On a welding robot, the forearm tube turns in two ball bearings. This nut clamps their inner rings, the sleeve between them and the tube's gear against a shoulder, and it must never work loose while the tube turns back and forth.

Zero is the floor of the gear's rear bore, where the nut bears. The tube's spindle has an M80 x 1.5 thread from 1 to 12 mm behind that face. The nut sits inside a 98 mm bore of the gear; another part closes the bore 24 mm behind the face. It can be reached only from the rear, before that part is fitted.

With the arm pointing down, the forearm pulls on it with about 300 N, an estimate. The place is greased and closed. 1,000 a year.

The gear's bore leaves no room for a spanner round the outside. I make the nut a plain ring of 96 mm diameter, 1 mm clear all round, and turn it from the rear with a pin spanner in four 4 mm holes.

It is 10 mm thick, so about 9 mm of it engage the thread, six turns. That is far more than 300 N needs; the thickness gives the spanner holes 6 mm of depth and the locking screws a good length of thread.

Two M4 set screws pass through the nut and bite into the gear's face. For that they need cup points, ISO 4029; the flat-pointed ISO 4026 screws now specified only press on it, and must be changed before assembly. Nut and gear turn together, so the screws lock it at any angle, with no tab washer or slot in the spindle. Holes and screws lie on an 88 mm circle, in the middle of the ring's 8 mm width.

It is turned from free-cutting bar, which threads cleanly.

The part in build123d (millimetres):

```python
"""Lock nut. z = 0 is the face that bears on the gear, and z counts to the rear."""

import math
from collections import namedtuple
from build123d import *

PLAN = Plane.XY
LEAD_IN = 0.5                 # chamfer at the mouth of each seat
PITCH = {3: 0.5, 4: 0.7, 5: 0.8, 6: 1, 8: 1.25, 10: 1.5, 12: 1.5, 16: 2}      # M12 is a fine thread
CLEAR = {3: 3.4, 4: 4.5, 5: 5.5, 6: 6.6, 8: 9, 10: 11, 12: 13, 16: 18}


def polar(radius, angle, about=(0, 0)):
    return about[0] + radius * math.cos(math.radians(angle)), about[1] + radius * math.sin(math.radians(angle))


def ring(radius, count, start=0):
    return [polar(radius, start + 360 * k / count) for k in range(count)]


def grid(x, y, about=(0, 0)):
    return [(about[0] + i * x, about[1] + j * y) for i, j in ((1, 1), (-1, 1), (-1, -1), (1, -1))]


def discs(spots, radius):
    """An outline is the band round some discs (x, y, radius)."""
    return [(x, y, radius) for x, y in spots]


def grown(outline, by):
    return [(x, y, r + by) for x, y, r in outline]


def bearing_of(a, b):
    return math.degrees(math.atan2(b[1] - a[1], b[0] - a[0]))


Spur = namedtuple("Spur", "module teeth shift z0 z1 backlash")
BEVEL_BACKLASH = 0.035


def band(outline):
    """The wire round an outline's discs: arcs and their common tangents."""
    def reach(disc, a):
        return disc[0] * math.cos(a) + disc[1] * math.sin(a) + disc[2]
    round_trip = [max(outline, key=lambda disc: reach(disc, math.radians(a / 2 + 0.1))) for a in range(720)]
    used = [disc for disc, before in zip(round_trip, round_trip[-1:] + round_trip) if disc != before]
    if not used:
        x, y, r = round_trip[0]
        return Wire([Edge.make_circle(r, Plane((x, y, 0), (1, 0, 0), (0, 0, 1)))])
    pairs = list(zip(used, used[1:] + used[:1]))
    normals = [bearing_of(a, b) - math.degrees(math.acos((a[2] - b[2]) / math.dist(a[:2], b[:2]))) for a, b in pairs]
    edges = []
    for (a, b), start, end in zip(pairs, normals[-1:] + normals, normals):
        middle = start + (end - start) % 360 / 2
        edges.append(Edge.make_three_point_arc(*(polar(a[2], angle, a) for angle in (start, middle, end))))
        edges.append(Edge.make_line(polar(a[2], end, a), polar(b[2], end, b)))
    return Wire(edges)


def prism(plane, outline, z0, z1):
    wire = band(outline) if len(outline[0]) == 3 else Wire.make_polygon(outline)
    return plane.location * Solid.extrude(Face(Pos(0, 0, z0) * wire), (0, 0, z1 - z0))


def spun(points, plane=PLAN, at=(0, 0)):
    """A half section of (radius, height) points, revolved."""
    return plane.location * Pos(*at) * Solid.revolve(Face(Wire.make_polygon([(r, 0, z) for r, z in points])), 360, Axis.Z)


def stepped(outside, inside=None, edge=0.4):
    """Half section of a turned piece. Each side runs height, diameter, height, ... upward; outer corners are chamfered."""
    def walk(side):
        return [(d / 2, z) for k, d in enumerate(side[1::2]) for z in (side[2 * k], side[2 * k + 2])]
    points = [Vector(p) for p in walk(outside) + walk(inside or (outside[0], 0, outside[-1]))[::-1]]
    section = []
    for a, b, c in zip(points[-1:] + points, points, points[1:] + points[:1]):
        if edge and b.X > 0 and (b - a).cross(c - b).Z > 0 and min((b - a).length, (c - b).length) > 2 * edge:
            section += [b + (a - b).normalized() * edge, b + (c - b).normalized() * edge]
        else:
            section.append(b)
    return [(p.X, p.Y) for p in section]


Cut = namedtuple("Cut", "kind plane spots d z0 z1")


def feature(kind):
    return lambda plane, spots, d, z0, z1: Cut(kind, plane, spots, d, z0, z1)


drilled, reamed, tapped, sunk, recess, seat = map(feature, ("drill", "ream", "tap", "sink", "recess", "seat"))


def cutters(cut):
    if cut.kind in ("pocket", "face"):
        return [prism(cut.plane, cut.spots, cut.z0, cut.z1)]
    if cut.kind in ("rim", "gland"):      # a strip of width d inside the outline
        return [prism(cut.plane, cut.spots, cut.z0, cut.z1).cut(prism(cut.plane, grown(cut.spots, -cut.d), cut.z0, cut.z1))]
    if cut.kind == "line":
        return [prism(cut.plane, discs(ends, cut.d / 2), cut.z0, cut.z1) for ends in zip(cut.spots[::2], cut.spots[1::2])]
    if cut.kind == "arc":
        rim = Wire([Edge.make_three_point_arc(*cut.spots)]).offset_2d(cut.d / 2)
        return [cut.plane.location * Solid.extrude(Face(Pos(0, 0, cut.z0) * rim), (0, 0, cut.z1 - cut.z0))]
    r, depth, way = cut.d / 2, abs(cut.z1 - cut.z0), math.copysign(1, cut.z1 - cut.z0)
    if cut.kind == "tap":
        core = r - PITCH[cut.d] / 2
        wall = [(r, 0), (r, depth), (core, depth), (core, depth + 2 * PITCH[cut.d])]
    elif cut.kind == "sink":
        head, shank = 1.14 * cut.d, CLEAR[cut.d] / 2
        wall = [(head, 0), (shank, head - shank), (shank, depth)]
    elif cut.kind == "ream":
        wall = [(r, 0), (r, depth), (r - 0.1, depth), (r - 0.1, depth + 1)]
    elif cut.kind == "seat":
        wall = [(r + LEAD_IN, 0), (r, LEAD_IN), (r, depth)]
    else:
        wall = [(r, 0), (r, depth)]
    point = 0 if cut.kind in ("recess", "seat", "groove") else wall[-1][0] * math.tan(math.radians(20))
    section = [(x, cut.z0 + way * z) for x, z in [(0, 0), *wall, (0, wall[-1][1] + point)]]
    return [spun(section, cut.plane, at) for at in cut.spots]


def remove(*solids):
    add(list(solids), mode=Mode.SUBTRACT)


def machine(cuts):
    if cuts:
        remove(*(cutter for cut in cuts for cutter in cutters(cut)))


def tip_d(gear):
    return gear.module * (gear.teeth + 2 + 2 * gear.shift)


def half_tooth(radius, teeth, shift, backlash):
    """Half the angle of a 20 degree involute tooth of module 1 at a radius."""
    alpha = math.radians(20)
    roll = math.acos(min(1, teeth / 2 * math.cos(alpha) / radius))
    thick = math.pi / 2 + 2 * shift * math.tan(alpha) - backlash
    return math.degrees(thick / teeth + math.tan(alpha) - alpha - math.tan(roll) + roll)


def spur_flank(gear, k, side):
    """One flank of a tooth: its root, and the foot, middle and tip of its curve. Tooth 0 stands on +x."""
    root, tip = gear.teeth / 2 + gear.shift - 1.25, gear.teeth / 2 + gear.shift + 1.05
    foot = max(root, gear.teeth / 2 * math.cos(math.radians(20)))
    return [polar(r * gear.module, 360 * k / gear.teeth + side * half_tooth(r, gear.teeth, gear.shift, gear.backlash / gear.module)) for r in (root, foot, (foot + tip) / 2, tip)]


def spur_gaps(gear):
    """All that the hob takes away."""
    edges = []
    for k in range(gear.teeth):
        up, down = spur_flank(gear, k, -1), spur_flank(gear, k, 1)
        edges += [Edge.make_three_point_arc(*up[1:]), Edge.make_line(up[3], down[3]), Edge.make_three_point_arc(*down[:0:-1])]
        corners = [down[1], down[0], *spur_flank(gear, k + 1, -1)[:2]]
        edges += [Edge.make_line(a, b) for a, b in zip(corners, corners[1:]) if a != b]
    waste = Face(band([(0, 0, tip_d(gear) / 2 + 2 * gear.module)]), [Wire(edges)])
    return [Pos(0, 0, gear.z0) * Solid.extrude(waste, (0, 0, gear.z1 - gear.z0))]


def cone_of(gear):
    """Pitch angle and cone distance of a bevel gear. Its apex is the origin; the teeth are stub teeth."""
    return math.degrees(math.atan2(gear.teeth, gear.mate)), gear.module * math.hypot(gear.teeth, gear.mate) / 2


def on_cone(gear, modules, toe=False):
    """(radius, height) of a point so many modules over the pitch cone, at the heel or the toe."""
    angle, length = cone_of(gear)
    z, r = polar(modules * gear.module, angle + 90, polar(length, angle))
    scale = 1 - gear.width / length if toe else 1
    return r * scale, z * scale


def bevel_flank(gear, steps):
    """One flank of the gap that lies on +x, at the heel: the root, and points along the involute up to the tip."""
    teeth = gear.teeth / math.cos(math.radians(cone_of(gear)[0]))
    foot, flank = max(-0.9, teeth / 2 * (math.cos(math.radians(20)) - 1)), []
    for height in (-1.05, *(foot + (0.95 - foot) * (k / steps) ** 1.5 for k in range(steps + 1))):
        up, across = polar(teeth / 2 + height, 180 / teeth - half_tooth(teeth / 2 + height, teeth, 0, BEVEL_BACKLASH / gear.module))
        r, z = on_cone(gear, up - teeth / 2)
        flank.append(Vector(r, across * gear.module, z))
    return flank


def gap_start(gear):
    """Where a gap begins, as a share of the cone distance; on a steep cone it runs out through the front face."""
    angle, length = cone_of(gear)
    return 0.95 - gear.width / length if angle > 60 else 0.98 * on_cone(gear, 0.8, toe=True)[1] / on_cone(gear, -1.05)[1]


def bevel_gaps(gear):
    def section(scale):
        r, z = on_cone(gear, 1.3)
        left = [p * scale for p in bevel_flank(gear, 6)]
        right, peak = [Vector(p.X, -p.Y, p.Z) for p in left], Vector(r, 0, z) * scale
        lines = [left[:2], right[:2], (left[0], right[0]), (left[-1], peak), (right[-1], peak)]
        return Wire([Edge.make_spline(left[1:]), Edge.make_spline(right[1:]), *(Edge.make_line(*ends) for ends in lines)])
    gap = Solid.make_loft([section(gap_start(gear)), section(1.02)], ruled=True)
    return [Rot(0, 0, 360 * k / gear.teeth) * gap for k in range(gear.teeth)]


SPINDLE_END = -58
SPINDLE_THREAD = (80, 1.5, SPINDLE_END, -47)      # diameter, pitch and both ends; these heights count forward, and the nut's zero lies at -46


def lock_nut_section(bore):
    return stepped((0, 96, 10), (0, bore, 10), edge=0)


NUT_LOCKS = ring(44, 2, 45)      # set screws that bite into the gear
LOCK_NUT_CUTS = [drilled(PLAN, ring(44, 4), 4, 10, 4), tapped(PLAN, NUT_LOCKS, 4, 10, -2)]      # the plain holes take a pin spanner
section = lock_nut_section(SPINDLE_THREAD[0])
cuts = LOCK_NUT_CUTS
teeth = None
keyway = None

with BuildPart() as part:
    with BuildSketch(Plane.XZ):
        Polygon(*section, align=None)
    revolve(axis=Axis.Z)
    machine(cuts)
    if keyway:
        remove(prism(PLAN, grid(keyway.to / 2, keyway.w / 2, (keyway.to / 2, 0)), keyway.z0, keyway.z1))
    if teeth:
        remove(*(spur_gaps(teeth) if isinstance(teeth, Spur) else bevel_gaps(teeth)))

result = part.part
```
